This is the top cover of a small camera drone. It closes the electronics bay, lets out about 1 W of heat and gives the user a power button. Datum: floor under the centre, nose toward -y, z up.

The body's rim runs from y -74 to 53.5. It is 52 mm wide at the nose, 41.6 at the waist and 49 at the hips. The rim and a nose trim piece will be cut to meet your underside. Sockets on the circuit board reach z 26.6 near y -43 and y 1. The power switch is at (0, -41), its key at z 24.3, with 0.25 mm of travel and 2.6 N.

Fixings: 1.7 x 6 mm screws come up at (±16, -57.5), through seats whose tops are at z 13. Screws of 1.4 mm go down at (±16.5, 51) into bosses with tops at z 22.8. Rotor blades sweep over the nose corners at z 34. It is used dry; 300,000 a year.

The cover carries little load but needs a button, vents and a good outside, so it is a 1 mm ABS moulding. Its crown rises to about z 33, over the sockets, and falls toward the nose under the blades.

The button is part of the shell: a 7.6 mm disc on a 3.6 mm neck, freed by a 0.6 mm slit. A plunger under it stops 0.3 mm above the switch, so the resting shell does not press the key. The full stroke is 0.3 + 0.25 = 0.55 mm. A sunk ring and bar let the finger find it.

Eleven slots behind a scoop at the nose, seven at the tail and two gills on each side let air through. All are cut straight down, so they form without side cores. Two 3.8 mm posts reach down to z 13 for the nose screws, and two ears at the tail sit on their bosses. Small lugs inside the rim locate the shell sideways.

If its hole ended at z 20, just past the screw, each nose post would be solid and 4.1 mm thick where it meets the 1 mm roof, and would leave a sink mark on the outside. So the hole goes on to z 26.8, where it is 1.2 mm in diameter. That leaves about 1 mm of roof over it and a ring 1.4 mm thick round it. The top of the cover gets a fine texture, which must hide the faint mark that remains. The pin that forms the hole is 13.8 mm long and at most 1.4 mm thick beyond its lead-in, so it is a hardened insert that can be replaced.

The part in build123d (millimetres):

```python
"""Upper shell."""

import math
from functools import cache
from build123d import *

SIDES = (1, -1)
WALL = 1
RIB_DRAFT = 0.6
SMALL_CLEAR = 1.6
LARGE_PILOT = 1.35
LARGE_BOSS = 3.8
LEAD_IN, DEEP_PILOT = 0.3, 5.5
SPLIT = 8
DECK = 20
SKY = 35
NOSE_Y, NOSE_X, CHEEK_X, CHEEK_Y = -74, 13, 26, -62.5
WAIST_X, HIP_X, HIP_Y, TAIL_Y = 20.8, 24.5, 24, 53.5
UPSTAND = 1.5  # wall at the foot of the frame's rim
NOSE_POST = (16, -57.5)
NOSE_POST_FOOT, NOSE_HOLE_TOP = 13, 26.8  # the hole ends about 1 mm under the outside, against a sink mark
EAR, EAR_D, EAR_FOOT, EAR_SEAT, EAR_TOP = (16.5, 51), 7.6, 22.8, 23.9, 25.3
ROOF, SHELL_LUG_FOOT = 1, 24
CROWN = 0.4  # camber across the spine
SPINE = [(-84, 20.8, 13.2, 0.7), (-62, 27.2, 13.3, 0.7), (-40, 32, 13.5, 0.7), (-15, 33.2, 13.7, 0.7), (12, 31.2, 14, 0.6), (35, 28, 14.3, 0.48), (50, 25.2, 14.4, 0.2), (64, 23, 14.5, 0.1)]
RIDGE = [(20.4, -0.1), (21.7, 0.7), (23.5, 0.7), (25, 0.3)]
SHOULDER_TIP, SHOULDER_BACK = (29.5, -34.5, 27), (0.6, 0.6, 0.5)  # corner, and the way the rear facet looks
ROOF_PLAN = [(NOSE_X + 0.1, NOSE_Y - 0.2), (CHEEK_X, CHEEK_Y - 0.4), (27, -58), SHOULDER_TIP[:2], (WAIST_X, -25.8), (WAIST_X, HIP_Y - 2), (HIP_X, HIP_Y + 0.5), (HIP_X, 45), (20, TAIL_Y)]
SEAM, SEAM_W, SEAM_DEPTH = [(13.1, -66.3), (21.7, -61.3), (28, -57.5)], 0.6, 0.2
SCOOP_X, SCOOP_Y, SCOOP_Z, SCOOP_FLOOR = 11.8, (-62.3, -57.3), 26.8, 1.2
NOSE_VENTS, NOSE_VENT_PITCH, NOSE_VENT_W, NOSE_VENT_Y = 11, 2.15, 1, (-57.8, -55)
TAIL_VENTS, TAIL_VENT_PITCH, TAIL_VENT_Y = 7, 2.8, (42, 47.5)
VENT, GRILLE_RIM = 1.1, 0.3  # each grille lies in a shallow recess
GILL_X, GILL_Y = (15.5, 21.3), (25.5, 30)
BUTTON_Y, BUTTON_D, BUTTON_NECK, BUTTON_ROOT, BUTTON_GAP = -41, 7.6, 3.6, -30, 0.6
BUTTON_RING = 4.6  # open ring and bar that the finger feels
PLUNGER_D, PLUNGER_GAP = 2, 0.3
BOARD_Z = 21
BOARD_T = 0.8
BOARD_TOP = BOARD_Z + BOARD_T
SWITCH_HIGH = 2.5
LOWER_GUIDE_Y = (-8, 16)


def both_sides(points):
    return [*points, *[(-x, y) for x, y in reversed(points)]]


def inset(points, gap):
    """The corners of an anticlockwise outline, moved inward by gap."""
    moved = []
    for before, here, after in zip(points[-1:] + points[:-1], points, points[1:] + points[:1]):
        a, b = (Vector(here) - Vector(before)).normalized(), (Vector(after) - Vector(here)).normalized()
        way = Vector(-a.Y - b.Y, a.X + b.X) * (gap / (1 + a.dot(b)))
        moved.append((here[0] + way.X, here[1] + way.Y))
    return moved


def outline(points, radius=0):
    area = sum(a[0] * b[1] - a[1] * b[0] for a, b in zip(points, points[1:] + points[:1]))
    with BuildSketch() as sketch:
        Polygon(*(points if area > 0 else points[::-1]), align=None)
        if radius:
            fillet(sketch.vertices(), radius)
    return sketch.sketch


def rect(x0, x1, y0, y1, radius=0):
    return outline([(x0, y0), (x1, y0), (x1, y1), (x0, y1)], radius)


def bar(width, y0, y1, radius=0):
    """A rectangle that is centred on x = 0."""
    return rect(-width / 2, width / 2, y0, y1, radius)


def discs(places, d):
    with BuildSketch() as sketch:
        with Locations(*places):
            Circle(d / 2)
    return sketch.sketch


def disc(x, y, d):
    return discs([(x, y)], d)


def pair(place):
    return [(side * place[0], place[1]) for side in SIDES]


def row(count, pitch):
    return [(k - (count - 1) / 2) * pitch for k in range(count)]


def prism(sketch, start, end, draft=0, mode=Mode.ADD, on=Plane.XY):
    """Extrudes a sketch from one level to another; it narrows on its way by the draft."""
    return extrude(on.offset(start) * sketch, abs(end - start), dir=on.z_dir * math.copysign(1, end - start), taper=draft, mode=mode)


def cut(sketch, start, end, draft=0, on=Plane.XY):
    return prism(sketch, start, end, draft, Mode.SUBTRACT, on)


def turned(profile, x=0, y=0, mode=Mode.ADD):
    """Revolves (radius, z) points about an upright axis."""
    return revolve(Pos(x, y) * (Plane.XZ * outline(profile)), Axis((x, y, 0), (0, 0, 1)), mode=mode)


def pilot(x, y, mouth, end, d, mode=Mode.SUBTRACT, draft=RIB_DRAFT):
    """A cored hole with a lead-in at its mouth; a deep one has draft, and its size halfway down."""
    lead, deep = math.copysign(LEAD_IN, end - mouth), abs(end - mouth)
    taper = lean(deep / 2, draft) * (deep > DEEP_PILOT)
    return turned([(0, mouth), (d / 2 + taper + abs(lead), mouth), (d / 2 + taper, mouth + lead), (d / 2 - taper, end), (0, end)], x, y, mode)


def lean(height, draft):
    return height * math.tan(math.radians(draft))


@cache
def roof(wall):
    """All that lies under the upper shell's outside (wall 0) or under its inside."""
    with BuildPart() as shoulders:
        for (y, z, half, _), (ridge, rise) in zip(SPINE, RIDGE):
            section = [(9, 0), (ridge + 12, 0), (ridge + 12, z + rise - 12.3), (ridge + 0.4, z + rise - 0.7), (ridge - 1.2, z + rise), (half, z - 0.9), (9, z - 3)]
            with BuildSketch(Plane.XZ.offset(-y)):
                Polygon(*inset(section, wall), align=None)
        loft()
        split(bisect_by=Plane(SHOULDER_TIP, z_dir=SHOULDER_BACK).offset(-wall), keep=Keep.BOTTOM)
        mirror(about=Plane.YZ)
    with BuildPart() as spine:
        for y, z, half, fall in SPINE:
            section = inset(both_sides([(31.5, -2), (31.5, z - CROWN - fall * (31.5 - half)), (half, z - CROWN)]), wall)
            with BuildSketch(Plane.XZ.offset(-y)):
                with BuildLine():
                    Polyline(*section[3:], *section[:3])
                    ThreePointArc(section[2], (0, z - wall), section[3])
                make_face()
        loft()
        add(shoulders.part)
    return spine.part


@cache
def under_roof():
    """The room under the upper shell, on which the frame's rim and the nose band end."""
    with BuildPart() as room:
        add(roof(ROOF))
        cut(discs(pair(EAR), EAR_D), EAR_FOOT, SKY)
    return room.part


@cache
def upper_shell_room():
    with BuildPart() as room:
        add(under_roof())
        cut(bar(2 * (SCOOP_X + ROOF), SCOOP_Y[0] - ROOF, NOSE_VENT_Y[1] + ROOF, 1), SCOOP_Z - SCOOP_FLOOR, SKY, -3)
        # posts for the two screws from below
        cut(discs(pair(NOSE_POST), LARGE_BOSS), NOSE_POST_FOOT, SKY, -RIB_DRAFT)
        for x, y in pair(NOSE_POST):
            # half the usual draft, so that the screw meets 1.35 mm and the top is still 1.2 mm wide
            pilot(x, y, NOSE_POST_FOOT, NOSE_HOLE_TOP, LARGE_PILOT - 0.05, Mode.ADD, RIB_DRAFT / 2)
        # lugs that locate the shell in the frame's rim
        for side in SIDES:
            for y in LOWER_GUIDE_Y:
                cut(rect(side * (WAIST_X - UPSTAND - 1.8), side * (WAIST_X - UPSTAND), y - WALL / 2, y + WALL / 2), SHELL_LUG_FOOT, SKY, -RIB_DRAFT)
        # the button's plunger stands clear of the switch
        cut(disc(0, BUTTON_Y, PLUNGER_D), BOARD_TOP + SWITCH_HIGH + PLUNGER_GAP, SKY, -1)
    return room.part


@cache
def upper_shell_blank():
    with BuildSketch() as plan:
        add(outline(both_sides(ROOF_PLAN), 0.8))
        add(discs(pair(EAR), EAR_D + 0.6))
    with BuildPart() as blank:
        add(roof(0))
        prism(discs(pair(EAR), EAR_D - 0.8), DECK - 1, EAR_TOP)
        prism(plan.sketch, SPLIT, SKY, 0, Mode.INTERSECT)
    return blank.part


@cache
def upper_shell_openings():
    """Scoop, vents, gills, the slit round the power button, the shallow recesses and the screw seats."""
    with BuildSketch() as button:
        for grow, mode in ((BUTTON_GAP, Mode.ADD), (0, Mode.SUBTRACT)):
            add(disc(0, BUTTON_Y, BUTTON_D + 2 * grow), mode=mode)
            add(bar(BUTTON_NECK + 2 * grow, BUTTON_Y, BUTTON_ROOT + BUTTON_GAP - grow), mode=mode)
    with BuildSketch() as recesses:
        with Locations((0, BUTTON_Y)):
            Circle(BUTTON_RING / 2)
            Circle(BUTTON_RING / 2 - SEAM_W, mode=Mode.SUBTRACT)
        add(bar(3 * SEAM_W, BUTTON_Y, BUTTON_Y + BUTTON_RING), mode=Mode.SUBTRACT)
        add(bar(SEAM_W, BUTTON_Y, BUTTON_Y + BUTTON_RING / 2 + SEAM_W / 2))
        line = both_sides(SEAM[::-1])
        add(outline(line + [(x, y + SEAM_W) for x, y in line[::-1]]))
        add(bar(2 * SCOOP_X, NOSE_VENT_Y[0], NOSE_VENT_Y[1] + GRILLE_RIM))
        add(bar(TAIL_VENTS * TAIL_VENT_PITCH, TAIL_VENT_Y[0] - GRILLE_RIM, TAIL_VENT_Y[1] + GRILLE_RIM, 0.6))
    with BuildPart() as seam:
        prism(recesses.sketch, DECK, SKY)
        add(roof(SEAM_DEPTH), mode=Mode.SUBTRACT)
    with BuildPart() as openings:
        prism(bar(2 * SCOOP_X, *SCOOP_Y, 0.5), SCOOP_Z, SKY, -3)
        for x in row(NOSE_VENTS, NOSE_VENT_PITCH):
            prism(Pos(x, 0) * bar(NOSE_VENT_W, *NOSE_VENT_Y), DECK, SKY)
        for x in row(TAIL_VENTS, TAIL_VENT_PITCH):
            prism(Pos(x, 0) * bar(VENT + 0.4, *TAIL_VENT_Y, 0.4), DECK, SKY)
        for side in SIDES:
            for y in GILL_Y:
                prism(rect(side * GILL_X[0], side * GILL_X[1], y - VENT / 2, y + VENT / 2, 0.4), DECK, SKY)
        prism(button.sketch, SCOOP_Z, SKY)
        prism(discs(pair(EAR), SMALL_CLEAR), DECK, SKY)
        prism(discs(pair(EAR), 3), EAR_SEAT, SKY)
        add(seam.part)
    return openings.part


with BuildPart() as shell:
    add(upper_shell_blank())
    add(upper_shell_room(), mode=Mode.SUBTRACT)
    add(upper_shell_openings(), mode=Mode.SUBTRACT)

result = shell.part
```
